A compound gear in a tiny gearbox needs its smaller half, which takes 114 mN m from a wheel fixed to it and drives the next one. From the underside of the fixed wheel, which is 1.1 mm thick with a 2.20 mm round hole, the driven wheel lies from 1.35 to 3.05 mm and a brass thrust face at 3.30 mm. The driven wheel has 25 teeth of module 0.3 and 20 deg, shifted in by half a module, at 5.10 mm centres, and is lowered into mesh from the thrust-face side; everything turns in grease on a fixed 0.98 mm pin, and 10,000 are made a year.

Centres of 5.10 mm with 25 teeth of module 0.3 call for nine teeth here. A standard nine-tooth pinion would be undercut, so the teeth are shifted out by half a module, matching the wheel's inward shift. The tips come to 3.54 mm.

With friction left out, the tooth force is at most 114 / 1.35 = 84 N at the pitch radius, so I use 16MnCr5, case-hardened. The bore is 1.0 mm, with 0.02 mm play on the pin, and leaves 0.625 mm of steel below the roots.

A plain stub, 2.22 mm across and 1.1 mm long, is pressed into the fixed wheel and laser-welded. It is just smaller than the 2.25 mm root circle, so the hob runs straight past it. Pinion and wheel are hardened together after welding.

The whole piece is 3.25 mm long and leaves 0.05 mm to the thrust face. The teeth overlap the driven wheel at both ends, and their free tips are bevelled by 0.1 mm to let it slide into mesh.

The model, in build123d:

```python
"""Pinion 3."""

from collections import namedtuple
from math import acos, cos, pi, radians, sin, tan
from build123d import *

lead_in = 0.3
Stage = namedtuple("Stage", "pinion wheel face backlash")
stages = [Stage(7, 26, 0.5, 0.03), Stage(8, 26, 0.5, 0.03), Stage(8, 26, 1.1, 0.03), Stage(9, 25, 1.7, 0.03), Stage(10, 26, 3.4, 0.03)]
module, pressure_angle, shift, tip_relief = 0.3, 20, 0.5, 0.1  # shift and relief in modules; the wheels carry the backlash
first_wheel_y = 25.05
wheel_gap = 0.25
end_play = 0.05
gear_chamfer = 0.1
wheel_ys = [first_wheel_y + sum(s.face + wheel_gap for s in stages[:k]) for k in range(len(stages))]
wheel_holes, wheel_press = {1: 1.9, 2: 1.9, 3: 2.2, 4: 2.5}, 0.02  # each wheel sits on the plain stub of its pinion
motor_pinion_l = 1.5
small_bore = 1
main_bore = 1.3
main_cover_bush_y = wheel_ys[4] + stages[4].face


def seat(d, deep, chamfer_size=lead_in):
    """A round seat with its lead-in, from z = 0 upward, to be subtracted."""
    with BuildPart(mode=Mode.PRIVATE) as tool:
        with BuildSketch(Plane.XZ):
            Polygon((0, 0), (d / 2 + chamfer_size / 2, 0), (d / 2, chamfer_size), (d / 2, deep), (0, deep), align=None)
        revolve()
    return tool.part


def tip_d(teeth, x):
    return module * (teeth + 2 + 2 * x - 2 * tip_relief)


def pinion_tip_d(k):
    return tip_d(stages[k].pinion, shift)


def toothed(teeth, x, thinner=0):
    """An involute outline with a tooth on +X and fully rounded roots."""
    a, pitch = radians(pressure_angle), 2 * pi / teeth
    base, root, tip = module * teeth / 2 * cos(a), module * (teeth / 2 - 1.25 + x), (tip_d(teeth, x) + tip_relief * module) / 2
    at_base = (pi / 2 + 2 * x * tan(a) - thinner / module) / teeth + tan(a) - a
    radii = [base + (tip - base) * (k / 6) ** 1.5 for k in range(7)]
    flank = [(r, at_base - tan(acos(base / r)) + acos(base / r)) for r in radii]
    polar = lambda r, t: (r * cos(t), r * sin(t))
    with BuildSketch(mode=Mode.PRIVATE) as outline:
        with BuildLine():
            for mid in (k * pitch for k in range(teeth)):
                for side in (-1, 1):
                    Spline(*[polar(r, mid + side * t) for r, t in flank])
                ThreePointArc(*[polar(tip, mid + side * flank[-1][1]) for side in (-1, 0, 1)])
                ThreePointArc(polar(base, mid + at_base), polar(root, mid + pitch / 2), polar(base, mid + pitch - at_base))
        make_face()
    return outline.sketch


def turned(profile):
    """A solid of revolution from its (diameter, height) points."""
    with BuildPart(mode=Mode.PRIVATE) as blank:
        with BuildSketch(Plane.XZ):
            Polygon((0, 0), *[(d / 2, z) for d, z in profile], (0, profile[-1][1]), align=None)
        revolve()
    return blank.part


def hobbed(profile, teeth, x, thinner=0):
    """A turned blank with its tooth gaps cut right through."""
    with BuildPart(mode=Mode.PRIVATE) as gear:
        add(turned(profile))
        with BuildSketch():
            Circle(tip_d(teeth, x))
            add(toothed(teeth, x, thinner), mode=Mode.SUBTRACT)
        extrude(amount=profile[-1][1], mode=Mode.SUBTRACT)
    return gear.part


def gear_length(n):
    """Compound gear n runs from the underside of its wheel to the gear or bush above it."""
    return [*wheel_ys, main_cover_bush_y][n + 1] - end_play - wheel_ys[n - 1]


def gear_bore(n):
    # The grinder takes no bore under 3: it is reamed after welding and not lapped after hardening, for which its pin leaves play
    return small_bore if n % 2 else main_bore


def pinion_blank(n):
    """Gear n's pinion, or the motor's for 0; its tips are bevelled where the next wheel slides into mesh."""
    tip, c, length = pinion_tip_d(n), gear_chamfer, gear_length(n) if n else motor_pinion_l
    end = [(tip, length - c), (tip - 2 * c, length)]
    if not n:
        return [(tip, 0), *end]
    stub, face = wheel_holes[n] + wheel_press, stages[n - 1].face
    return [(stub - c, 0), (stub, c / 2), (stub, face), (tip, face), *end]


n = 3
bore = gear_bore(3)

blank = pinion_blank(n)
with BuildPart() as gear:
    add(hobbed(blank, stages[n].pinion, shift))
    add(seat(bore, blank[-1][1], gear_chamfer), mode=Mode.SUBTRACT)

result = gear.part
```
